- A lengthwise bar between two cross members of a harvester's frame. The same bar is used in five places, 1,500 a year.
- Datum: its front end, at the top face.
- The cross members' facing sides are 610 apart; both are 60 high, with their tops level with the datum.
- Two of the bars carry engine mounts. Their M12 bolts come down on the centre line at 85, 195, 485 and 595, and each pair of bolts carries up to 6.5 kN.
- Another bar carries the foot of the header's lift ram, 88 long and centred at 225. The ram's pin is 70 above the top face. At relief pressure it pushes 66 kN to the rear and 12 kN down.
- The last two bars carry the header's posts, plates 20 thick that are welded on along the centre line. Each reaches from 100 ahead of the datum, across the front cross member, to 260 behind it. The header's pivot is 540 above the top face. At relief pressure it pulls each post to the front with 33 kN, half of the ram's push.
- Engine heat, oil and mud.

The header sizes this bar, not the engine. The ram's push acts 100 above the bar's middle and makes 6.6 kN m. With the 12 kN down, and the ends taken as hinged, the bending just behind the foot is 5.2 kN m. The bar has the cross members' section, 100 x 60 x 8. With its rounded corners this has a modulus of 35.7 cm³, so that is 146 MPa, plus about 11 MPa of thrust. S355 carries it; welded ends lower it further. The engine's mounts cause only about 25 MPa.

The header's posts load the bar most. The 33 kN on a post act 570 above the bar's middle and make 18.8 kN m. If the post turns about the middle of the front cross member, 50 ahead of the bar, the hinged rear end holds it with 28.5 kN, and the bending just behind the post is 10 kN m. That is 280 MPa, and S355 yields at 355. A box of 60 x 60 x 6 would do for the ram and the engine, but its modulus is only 18.7 cm³: behind a post it would reach 535 MPa, half as much again as the yield. On the three bars without posts the heavier section costs 4.5 kg each, and saves a second part.

The height of 60 matches the cross members, so all tops lie in one plane. The bar is sawn square to 610 and welded in between.

Four holes of 16.1 in the top wall take M12 blind rivet nuts, since nobody can reach inside the closed section. The wall of 8 is the thickest that these nuts grip. All five bars are drilled, so there is one part to stock. A header post covers the front two holes with its plate; at the next one, at 485, the bending is down to 3.6 kN m, or about 115 MPa beside the hole.

The model, in build123d:

```python
"""Engine bearer. It runs along z from its front end, with y up; the origin is in the middle of the section, 30 below the datum."""

from functools import cache
from typing import NamedTuple
from build123d import *

X, Y, Z = Vector(1, 0, 0), Vector(0, 1, 0), Vector(0, 0, 1)
HERE = Location()
SIDES = (-1, 1)  # left, right
CUT = Mode.SUBTRACT
RIVET_NUTS = {8: (11, 20), 12: (16.1, 28)}  # hole and length, for walls of 3 to 6 and of 5 to 8; threads of 10 and 16 leave 4 of shank to bulge behind the thickest


def along(point, way, across=None):
    """A place whose z axis points the given way."""
    way = Vector(way).normalized()
    across = across or (X if abs(way.X) < 1e-6 else Y if abs(way.Y) < 1e-6 else Z.cross(way))
    return Location(Plane(point, x_dir=across, z_dir=way))


def span(x0, x1, y0, y1, corner=0):
    return [(x0, y0, corner), (x1, y0, corner), (x1, y1, corner), (x0, y1, corner)]


class Bar(NamedTuple):
    """A length of stock from start to end. size: (w, h, wall) of a box section or (d, wall) of a tube; cuts: normals of slanted ends."""

    start: tuple
    end: tuple
    size: tuple
    cuts: tuple = (None, None)
    across: Vector = None

    @property
    def place(self):
        return along(self.start, Vector(self.end) - Vector(self.start), self.across)

    @property
    def length(self):
        return (Vector(self.end) - Vector(self.start)).length


class Screws(NamedTuple):
    """Screws of one size that go in the same way; seats lie under their heads, in each of the given frames."""

    size: int
    length: float
    way: Vector
    seats: list
    frames: list = [HERE]

    @property
    def places(self):
        return [frame * along(seat, -Vector(self.way)) for frame in self.frames for seat in self.seats]

    def sunk(self, grip):
        return [place * Pos(0, 0, -grip) for place in self.places]

    def nuts(self, grip):
        return [place * Pos(0, 0, -grip) * Rot(180, 0, 0) for place in self.places]


def grip(x, z, width=90, height=28):
    return span(x - width / 2, x + width / 2, z - height / 2, z + height / 2, 10)


DECK = 610  # top of the cross members
CROSS_X = (130, 880, 1625, 2080)
CROSS_WIDTH = 100  # they carry the grain tank as cantilevers
CROSS_MIDDLES = [x + s * (CROSS_WIDTH - 60) / 2 for x, s in zip(CROSS_X, (1, -1, 1, -1))]
ENGINE_FEET = [(x, y) for x in (340, 740) for y in (200, 720)]
ENGINE_BEARERS = [Bar((CROSS_MIDDLES[0] + CROSS_WIDTH / 2, y, DECK - 30), (CROSS_MIDDLES[1] - CROSS_WIDTH / 2, y, DECK - 30), (CROSS_WIDTH, 60, 8)) for y in (200, 720, -320, -590, -860)]  # the header's posts, on the outer two of the last three, need the cross members' section
ENGINE_MOUNTS = [Pos(x, y, DECK) for x, y in ENGINE_FEET]  # the belts pull with 9 kN, up to 6.5 kN on one mount
MOUNT_BOLTS = Screws(12, 45, -Z, [(s * 55, 0, 5) for s in SIDES], ENGINE_MOUNTS)


def outline(points):
    """A flat face through (x, y) corners; a third number rounds that corner."""
    face = Face(Wire.make_polygon([p[:2] for p in points]))
    for radius in {p[2] for p in points if len(p) > 2 and p[2]}:
        spots = [Vector(p[:2]) for p in points if p[2:] == (radius,)]
        face = face.fillet_2d(radius, [v for v in face.vertices() if any((Vector(v) - s).length < 1e-4 for s in spots)])
    return face


def stock(bar):
    """A sawn box section, tube or rod along z."""
    *size, wall = bar.size
    if len(size) == 2:
        w, h = size[0] / 2, size[1] / 2
        face = outline(span(-w, w, -h, h, 2 * wall))
        face = Face(face.outer_wire(), [outline(span(wall - w, w - wall, wall - h, h - wall, wall)).outer_wire()]) if wall else face
    else:
        face = Face(Wire.make_circle(size[0] / 2), [Wire.make_circle(size[0] / 2 - wall)] if wall else [])
    extra = [2 * max(size) if normal else 0 for normal in bar.cuts]
    extrude(Pos(0, 0, -extra[0]) * face, amount=bar.length + sum(extra), dir=Z)
    for z, normal, keep in zip((0, bar.length), bar.cuts, (Keep.TOP, Keep.BOTTOM)):
        if normal:
            own = Plane(bar.place)
            normal = Vector([Vector(normal).dot(axis) for axis in (own.x_dir, own.y_dir, own.z_dir)])
            split(bisect_by=Plane((0, 0, z), z_dir=normal if normal.Z > 0 else -normal), keep=keep)


def rivet_holes(screws, grip, at=HERE):
    d, length = RIVET_NUTS[screws.size]
    add([at.inverse() * p * Solid.make_cylinder(d / 2, length, Plane((0, 0, 1), X, -Z)) for p in screws.sunk(grip)], mode=CUT)


@cache
def make_engine_bearer():
    with BuildPart() as piece:
        stock(ENGINE_BEARERS[0])
        rivet_holes(MOUNT_BOLTS, 5, ENGINE_BEARERS[0].place)
    return piece.part


result = make_engine_bearer()
```
